- Seals the electronics hatch in a survey boat's deck against rain, waves and hosing (IP65).
- Datum: the hatch's centre, x along the boat.
- Hatch: flat aluminium plate, 132 x 326 mm, corners 12 mm, 2.28 mm thick.
- Seat: a level ledge round an opening of 98 x 292 mm with 6 mm corners.
- Six screws at x = ±58, y = 0 and ±155. Each passes a round spacer, 8 mm across and 2 mm high, that stands on the ledge and sets the gap, and ends in a blind insert bonded under the ledge, whose closed end lets no water through.
- Between screws the plate may bow until the gap is about 2.2 mm.
- The hatch is opened for service, and the seal must recover.
- 100 a year.

The plate is thin and its screws are up to 155 mm apart, so a stiff seal would lift it between them. Soft closed-cell sponge seals at low pressure and does not soak up water.

Thickness follows from the gap. At 3 mm, the sponge is squeezed by 33% beside the 2 mm spacers and still by about 27% where the plate bows to 2.2 mm.

The ring is 131 x 325 mm outside, half a millimetre inside the hatch's edge, and its opening matches the ledge's. That makes it 16.5 mm wide. The six 8 mm holes fit round the spacers, so the screws clamp on these and cannot crush the sponge. Inside each hole at least 5 mm of unbroken seal remain, which together with the blind insert below keeps water that creeps down a screw out of the boat.

It is cut by laser from flat sheet in one piece, so there is no joint to leak.

The model, in build123d:

```python
"""Stern gasket. x is measured from the boat's bow, so the hatch's centre is at x = 882; the ledge is at z = 0."""

from build123d import *

HATCH_X = 882
HATCH_L = 132
HATCH_W = 326
HATCH_R = 12
HATCH_LEDGE = 17
HATCH_SEAL_T = 3
HATCH_STOP_D = 8
HATCH_SCREWS = [(HATCH_X + i * (HATCH_L / 2 - 8), j * (HATCH_W / 2 - 8)) for i in (-1, 1) for j in (-1, 0, 1)]


def stern_opening():
    with BuildSketch(mode=Mode.PRIVATE) as opening:
        with Locations((HATCH_X, 0)):
            RectangleRounded(HATCH_L - 2 * HATCH_LEDGE, HATCH_W - 2 * HATCH_LEDGE, 6)
    return opening.face()


thickness = HATCH_SEAL_T
hole = HATCH_STOP_D

with BuildPart() as ring:
    with BuildSketch():
        with Locations((HATCH_X, 0)):
            RectangleRounded(HATCH_L - 1, HATCH_W - 1, HATCH_R)
        add(stern_opening(), mode=Mode.SUBTRACT)
        with Locations(*HATCH_SCREWS):
            Circle(hole / 2, mode=Mode.SUBTRACT)
    extrude(amount=thickness)

result = ring.part
```
